Three rack drives on each laser cutter need a plate that carries the reducer and lets the fitter set the pinion's mesh.

Datum: the shaft axis and the reducer's mounting face. The reducer has a 90 mm square flange, 11 thick, a spigot of 80 diameter and 9 long, and four 6.6 holes on a 100 circle, on the diagonals. The plate lies in a pocket 93 (towards the rack) x 151, with 10 mm corner radii and its floor 10 below the mounting face, in a 25 mm aluminium plate that can take threads. Flush with the pocket's floor lies the rim of a cup round the pinion, 86 in diameter, which your plate must hold down. An M8 set screw pushes on the plate's edge, towards the rack. Adjustment: 1.5 either way. The pinion's thrust peaks at 1600 N along the rack, 36 below the face. 600 a year.

The pocket sets the outline: 90 x 150 x 10, so the plate slides 1.5 either way towards the rack and has only 0.5 at each end. Its 80 mm bore takes the reducer's spigot and still covers the edge of the 86 mm rim.

Four M6 screws clamp the plate. They stand 62 from the axis lengthwise, clear of the 45 that the flange covers, so the mesh can be set with the reducer in place. Their slots are 6.6 wide with 3 between end centres. At roughly 9 kN each and a friction of 0.15 they hold about 5.4 kN against 1600 N.

The reducer's M6 screws have 9 mm of thread in the plate, which is ample in C45, and the steel edge stands up to the set screw. Outline, slots, threads and bore are milled in one set-up, so the bore sits true to the slots. Then it is blackened.

CAD program (FreeCAD, mm):

```python
"""Drive plate. Its slots let the pinion be pushed into mesh."""

import FreeCAD as App
import Part
from FreeCAD import Vector
import math

BOTH = (1, -1)
SCREW_D = 6
SCREW_LENGTH = 20
PITCH = 1
CLEARANCE = 6.6


def corners(u, v):
    return [(s * u, t * v) for s in BOTH for t in BOTH]


def bolt_circle(d, angles=(45, 135, 225, 315)):
    return [(d / 2 * math.cos(math.radians(a)), d / 2 * math.sin(math.radians(a))) for a in angles]


DRIVE_PLATE_W = 90
DRIVE_PLATE_L = 150
DRIVE_PLATE_T = 10
MESH_SLOT = 1.5
DRIVE_SCREWS = [Vector(x, y, 0) for x, y in corners(30, 62)]
REDUCER_SCREWS = [Vector(x, y, 11) for x, y in bolt_circle(100)]  # planetary square 90
REDUCER_SPIGOT = 80


def tap(points):
    """Tapped holes for a row of screws, three pitches deeper than their tips."""
    depth = SCREW_LENGTH + 3 * PITCH
    return [Part.makeCylinder(SCREW_D / 2, depth, point, Vector(0, 0, -1)) for point in points]


def slot(point, travel, d, depth):
    """A slot along x, cut down from its centre point."""
    u, r = travel / 2, d / 2
    a, b = Vector(-u, -r, 0), Vector(u, -r, 0)
    c, e = Vector(u, r, 0), Vector(-u, r, 0)
    wire = Part.Wire([
        Part.LineSegment(a, b).toShape(),
        Part.Arc(b, Vector(u + r, 0, 0), c).toShape(),
        Part.LineSegment(c, e).toShape(),
        Part.Arc(e, Vector(-u - r, 0, 0), a).toShape(),
    ])
    return Part.Face(wire).extrude(Vector(0, 0, -depth)).translated(point)


plate = Part.makeBox(
    DRIVE_PLATE_W, DRIVE_PLATE_L, DRIVE_PLATE_T,
    Vector(-DRIVE_PLATE_W / 2, -DRIVE_PLATE_L / 2, -DRIVE_PLATE_T),
)
plate = plate.makeFillet(10, [e for e in plate.Edges if e.BoundBox.ZLength > DRIVE_PLATE_T / 2])

# planetary square 90 mount
cuts = [Part.makeCylinder(REDUCER_SPIGOT / 2, DRIVE_PLATE_T + 2, Vector(0, 0, -DRIVE_PLATE_T - 1))]
cuts += tap(REDUCER_SCREWS)
cuts += [slot(point, 2 * MESH_SLOT, CLEARANCE, DRIVE_PLATE_T) for point in DRIVE_SCREWS]

result = plate.cut(cuts).removeSplitter()
Part.show(result)
```
